In a screw terminal, this part carries up to 2.74 A from a clamped wire to a transformer's lead. Taking the screw's axis as datum, a steel cage 3.8 mm wide inside and 5 mm long, with inside bends of 0.45 mm radius, surrounds the part and presses the wire up against its underside, while the M3 screw's tip bears on its top with about 830 N. The plastic housing guides it in a slot 3.7 x 1.25 mm that ends 4.7 mm before the axis and widens to 4.4 mm from 4.9 mm behind it, with a side recess that ends at 4.0 mm; it is pushed in from behind and must stay there. The lead rises 10.5 mm behind the axis and is soldered from above: one wire of 1.0 or 1.32 mm, or two of 1.0 mm, one behind the other. Yearly need: 48,000.

At 48,000 a year I want one flat blank with no bend, so every function goes into the outline. It is 3.6 x 1.2 mm, which slides in the slot and passes through the cage with 0.1 mm on each side. One square top edge meets the cage's bend and holds the open cage 0.17 mm higher; that does no harm, as about 3.6 mm stays open under the bar for the wire. That section, 4.3 mm², carries 2.74 A at 0.6 A/mm². Brass conducts well and stamps cleanly, and tin makes it easy to solder.

Between 4.0 and 4.9 mm behind the axis, the housing leaves a narrow ridge. Two sloped teeth, 0.35 mm proud, squeeze past it and catch in front. The 4.3 mm tail stops behind it, so the bar is held both ways.

The tail ends in an open fork, 1.6 mm wide and 3 mm deep, which takes the single wire or both thin ones in line. Its mouth flares by 0.5 mm on each side to catch the lead. The front tip runs to 4.6 mm before the axis, so the housing supports the bar on both sides of the cage.

The part in FreeCAD (millimetres):

```python
"""Current bar."""

import FreeCAD as App
import Part
from FreeCAD import Vector

BAR_T = 1.2
BAR_W = 3.6
BAR_TIP = -4.6
BAR_R = 0.3
TOOTH_Y, TOOTH_L, TAIL_Y, TAIL_W, BAR_END, FORK_W, FORK_L = 3.9, 1.3, 5, 4.3, 12.5, 1.6, 3
FORK_FLARE = 0.5  # guides the lead into the fork


def bar_side():
    """Half of the bar's outline: tip, latching tooth, tail and the fork."""
    x, wide = BAR_W / 2, TAIL_W / 2
    return [(x - BAR_R, BAR_TIP), (x, BAR_TIP + BAR_R), (x, TOOTH_Y - TOOTH_L), (wide, TOOTH_Y), (x, TOOTH_Y),
            (x, TAIL_Y), (wide, TAIL_Y), (wide, BAR_END), (FORK_W / 2 + FORK_FLARE, BAR_END), (FORK_W / 2, BAR_END - FORK_FLARE),
            (FORK_W / 2, BAR_END - FORK_L + FORK_W / 2)]


right = [Vector(x, y, 0) for x, y in bar_side()]
left = [Vector(-x, y, 0) for x, y in bar_side()]
sides = Part.makePolygon(left[::-1] + right)
# open fork for a winding's end, or both legs of a tap
fork_end = Part.Arc(right[-1], Vector(0, BAR_END - FORK_L, 0), left[-1]).toShape()
outline = Part.Wire(sides.Edges + [fork_end])
bar = Part.Face(outline).extrude(Vector(0, 0, BAR_T))

result = bar
Part.show(result)
```
